The door of a curing oven seals a vacuum with a flat steel plate. A thin pan and three bright sheets keep the heat off that plate, and this part carries them.
- Four per door, at the corners of a 500 mm square centred on the plate; 240 a year.
- Datum: the plate's hot face, which must not be pierced.
- The pan is 1.21 mm stainless sheet. Its outer face lies 29 mm from the datum. At each post it has a slot 9.6 mm wide and 14.6 mm long, pointing to the centre.
- The pan must slide along its slots as it heats to 350 °C, but stay on.
- The sheets have slots 12.9 mm wide and are parted by collars of 13.05 mm bore. The stack is 27.79 mm high.
- An M5 × 12 screw with a 1.8 mm lock washer and a 20 × 1.5 mm washer retains the pan.
- Pan and sheets weigh about 9 kg together.

The pan has to be retained without being clamped, so the post is stepped. Its 12.7 mm body ends at 27.79 mm, level with the stack, and the pan rests there. A 9 mm spigot goes on for 1.51 mm through the slot. The pan is 1.21 mm thick, so the screw pulls its washer down on the spigot and leaves the pan 0.3 mm of play. Held fast, the pan could not take up its growth, which is up to 354 × 0.0058 = 2.1 mm between centre and post.

The body passes the sheets' slots with 0.2 mm to spare and leaves a ledge about 1.5 mm wide on each side of the pan's slot. Strength decides nothing: 22 N a post gives 22 × 28 / 201 = 3 N/mm² in the 12.7 mm body.

It is turned from 304 bar, which stands the heat. The flat foot is welded to the plate, so the plate stays whole. That weld has no room outside the body: the first collar stands on the plate round the foot, with only (13.05 − 12.7) / 2 = 0.18 mm to spare on each side. Round a square-edged foot, a 2 mm fillet would lift the stack by about 1.8 mm, far more than the pan's 0.3 mm of play, and the pan would be clamped. So the foot has a 3 mm × 45° chamfer, and the weld lies inside it; any bead that stands out past the body is dressed off before the collar goes on. Even the 6.7 mm of foot left within the chamfer would see only 22 × 28 / 29.5 = 21 N/mm². The M5 thread is 12 mm deep and takes 8.7 mm of screw.

The model, in FreeCAD:

```python
"""Pan spacer. Its screw clamps the washer on the spigot, and leaves the inner pan free to slide on the shoulder."""

import FreeCAD as App
import Part
from FreeCAD import Vector

T_DUCT = 1.21
POST_D = 12.7
POST_THREAD = 12
PLUG_DEPTH = 29
PAN_SPIGOT = 9
PAN_PLAY = 0.3
FOOT_CHAMFER = 3  # holds the weld to the plate, clear of the first collar

shoulder, top = PLUG_DEPTH - T_DUCT, PLUG_DEPTH + PAN_PLAY
post = Part.makeCone(POST_D / 2 - FOOT_CHAMFER, POST_D / 2, FOOT_CHAMFER)
post = post.fuse(Part.makeCylinder(POST_D / 2, shoulder - FOOT_CHAMFER, Vector(0, 0, FOOT_CHAMFER)))
post = post.fuse(Part.makeCylinder(PAN_SPIGOT / 2, top - shoulder, Vector(0, 0, shoulder)))
post = post.cut(Part.makeCylinder(5 / 2, POST_THREAD, Vector(0, 0, top - POST_THREAD)))  # M5

result = post.removeSplitter()
Part.show(result)
```
